Four of these hold a 110 g toy aircraft off the floor, one under each arm. All distances run outward along the arm from the inner of two screw wells, in mm.

The leg has to:
- fit against a flat underside about 9.5 wide, with wells 3.2 across and 1.5 deep at 0 and 9;
- take a 1.4 x 8 tapping screw in each well;
- reach the floor 57 below, as far outboard as it can for a steady stance, yet stay short of a motor pod that begins at 46;
- bear 5.4 N upward on one foot in a hard landing;
- weigh little over a gram;
- come in at 400,000 a year from a plain two-part tool.

The leg leans outward all the way down, so its foot lies 30.5 to 42.5 mm out, 3.5 mm short of the pod. The lean also settles the tooling. The outer face looks up and the inner one down, so an open channel comes out of an injection mould that opens along the screws, without a slide.

PP survives being bent in bad landings. The channel is 0.75 mm thick and 6 to 7 mm wide. With 5.4 N at the foot its bending stress stays under 5 MPa, so filling a long thin mould limits the wall more than strength does.

The top plate is 1.8 mm thick because the load prises there. About the plate's outer edge, 13 mm from the inner screw, that screw sees 5.4 × 29.5 / 13 = 12 N. Two spigots, 3.05 mm across and 1.5 mm high, fill the wells and keep side loads off the screws.

The model, in build123d:

```python
"""Leg."""

import math
from functools import cache
from build123d import *

SEAM = 62  # above the floor
TRAY_H = 5
LEG_SCREWS = (37.5, 46.5)  # the two wells, from the aircraft's centre; LEG_ROWS holds heights, and the inner and outer edges from that same centre
SCREW_SEAT = -3.5
CLEAR_D = 1.6
WELL_D = 3.2
LEG_ROWS = [(0, 34, 50.5), (-11, 40.5, 55), (-22, 47.5, 60), (-33, 55, 65.5), (-43, 61, 70.5), (-50, 64.5, 76.5), (TRAY_H - SEAM, 68, 80)]
LEG_T, LEG_WALL, LEG_PLATE = 7, 0.75, 1.8
LEG_RIDGES = [-16 - 3.6 * k for k in range(8)]


def slope(degrees):
    return math.tan(math.radians(degrees))


def post(d, root, end, draft=0.6):
    """A round boss or core pin on the z axis, d across at its end and wider toward its root."""
    length = abs(end - root)
    return Solid.make_cone(d / 2 + length * slope(draft), d / 2, length, Plane((0, 0, root), x_dir=(1, 0, 0), z_dir=(0, 0, end - root)))


def leg_section(z, inner, outer, inset):
    """A round-nosed outline; the leg narrows outward, and its flanks lean for the mould."""
    half = lambda r: LEG_T / 2 - 0.03 * (r - LEG_ROWS[0][1]) - 0.012 * z - inset
    back, front = inner - 2 - inset, outer - 1.25 * inset
    knee = front - 1.4 + inset * 0.7
    a, b, c, d = (Vector(r - LEG_SCREWS[0], side * half(r), z) for r, side in ((back, -1), (knee, -1), (knee, 1), (back, 1)))
    return Wire([Edge.make_line(a, b), Edge.make_three_point_arc(b, (front - LEG_SCREWS[0], 0, z), c), Edge.make_line(c, d), Edge.make_line(d, a)])


@cache
def leg_body(inset=0):
    body = Solid.make_loft([leg_section(*row, inset) for row in LEG_ROWS])
    return body.split(Plane.XY.offset(-LEG_PLATE * inset / LEG_WALL), Keep.BOTTOM) if inset else body


def inside_leg(shift=0):
    """All that lies inboard of the leg's inner edge."""
    edge = [(inner - LEG_SCREWS[0] + shift, z) for z, inner, _ in LEG_ROWS]
    with BuildPart() as room:
        with BuildSketch(Plane.XZ):
            with BuildLine():
                Spline(*edge)
                Polyline(edge[-1], (-40, edge[-1][1]), (-40, 0), edge[0])
            make_face()
        extrude(amount=40, both=True)
    return room.part


@cache
def make_leg():  # origin on the inner screw; a channel that opens inward
    with BuildPart() as leg:
        add(leg_body())
        for z in LEG_RIDGES:
            outer = leg_body().split(Plane.XY.offset(z)).bounding_box().max.X + LEG_SCREWS[0]
            add(Solid.make_loft([leg_section(z + up, outer - 2, outer, 0.12) for up in (0, 1.6)], ruled=True))
        add(leg_body(LEG_WALL), mode=Mode.SUBTRACT)
        add(inside_leg(), mode=Mode.SUBTRACT)
        with Locations(*[(r - LEG_SCREWS[0], 0) for r in LEG_SCREWS]):  # spigots that fill the shell's screw wells
            add(post(WELL_D - 0.15, 0, TRAY_H + SCREW_SEAT))
            Hole(CLEAR_D / 2, LEG_PLATE + 0.5)
    return leg.part


result = make_leg()
```
